- Closes the upper forearm of a humanoid robot, round the drive that twists the forearm.
- Datum: elbow axis, z = 0; the forearm hangs down along -z.
- Inside: a bracket with square-edged cheeks, 30 mm wide, at y = ±40 near the elbow, narrowing to ±35.5 below z = -73, and a 60 mm drive between them. The bracket ends in a flat face at z = -111, with M2.5 threads at y = ±33.
- Below: a 42 mm disc turns on the axis, from z = -112 down. The next covers begin at z = -113.6, about 76 × 78 mm, and turn with it. They are open at the top, and about 71.7 mm across inside at the narrowest.
- Above: the elbow's covers end at z = -46.
- It goes on from below before the disc is fitted. Handling knocks only; visible all round.
- Two per robot, for left and right arms: 1,000 a year.

Two half shells would leave seams down the most visible part of the arm. Since the cuff can slide on from below, it is one cup, with its floor at the lower end. PC-ABS is moulded, then painted.

The floor is 2 mm thick and rests on the bracket's end face. Two M2.5 screws go up through it, and the covers below hide their heads, which lie within a 70.5 mm circle and clear the inside of those covers by 0.6 mm. A 44 mm hole leaves the turning disc 1 mm all round.

The section is a rounded oblong, 82 × 88 mm at the open rim and 76 × 79 mm at the floor. That follows the bracket, which is widest near the elbow, and meets the next covers in size. It also leans the sides by 2.6° or more on average, so the cup leaves its core without added draft. The walls are 2 mm.

The bracket's square edges limit how round the corners can be. Their outer radius is 31 mm at the rim and 32 mm from the middle down, which clears the edges of the cheeks by about 0.6 mm at the floor. With radii 2 mm larger only 0.05 mm is left there, and a cup that shrinks slightly more than planned jams before it seats.

The rim stops 0.5 mm below the elbow's covers. The cup is the same on both sides of each middle plane, so one mould serves both arms.

The model, in FreeCAD:

```python
"""Forearm cuff."""

import math
import FreeCAD as App
import Part
from FreeCAD import Vector

BOTH = (1, -1)
FAR = 400


def oblong(level, u0, u1, v0, v1, r):
    """A rounded rectangular wire at height level."""
    k = r * (1 - math.sqrt(0.5))
    corners = [
        [(u0, v0 + r), (u0 + k, v0 + k), (u0 + r, v0)],
        [(u1 - r, v0), (u1 - k, v0 + k), (u1, v0 + r)],
        [(u1, v1 - r), (u1 - k, v1 - k), (u1 - r, v1)],
        [(u0 + r, v1), (u0 + k, v1 - k), (u0, v1 - r)],
    ]
    arcs = [[Vector(u, v, level) for u, v in corner] for corner in corners]
    edges = []
    for a, b in zip(arcs, arcs[1:] + arcs[:1]):
        edges.append(Part.Arc(*a).toShape())
        edges.append(Part.LineSegment(a[-1], b[0]).toShape())
    return Part.Wire(edges)


def hood(rows, wall=0):
    """A body through rounded oblongs: rows (level, u0, u1, v0, v1, radius), the first its rim. With wall: the room inside."""
    base, top = rows[0][0], rows[-1][0]
    past_rim = 1 if wall else 0
    sections = []
    for t, u0, u1, v0, v1, r in rows:
        level = t + past_rim + (wall - past_rim) * (t - base) / (top - base)
        sections.append(oblong(level, u0 + wall, u1 - wall, v0 + wall, v1 - wall, r - wall))
    return Part.makeLoft(sections, True, False, False, 8)


CLEARANCE = {2.5: 2.9}  # ISO 273
THIN_WALL, SEAM = 2, 0.5

FOREARM_SEAM = -113.3
CUFF_TOP = -46
# The corner radii clear the square edges of the bracket's cheeks
CUFF = ((CUFF_TOP - SEAM, -41, 41, -44, 44, 31), (-80, -39, 39, -41, 41, 32), (FOREARM_SEAM + 0.3, -38, 38, -39.5, 39.5, 32))
CUFF_SCREWS = [(0, s * 33) for s in BOTH]


def forearm_cuff():
    holes = [Part.makeCylinder(44 / 2, FAR, Vector(0, 0, -FAR))]
    holes += [Part.makeCylinder(CLEARANCE[2.5] / 2, FAR, Vector(x, y, -FAR)) for x, y in CUFF_SCREWS]
    cuff = hood(CUFF).cut(hood(CUFF, THIN_WALL))
    for hole in holes:
        cuff = cuff.cut(hole)
    return cuff


result = forearm_cuff()
Part.show(result)
```
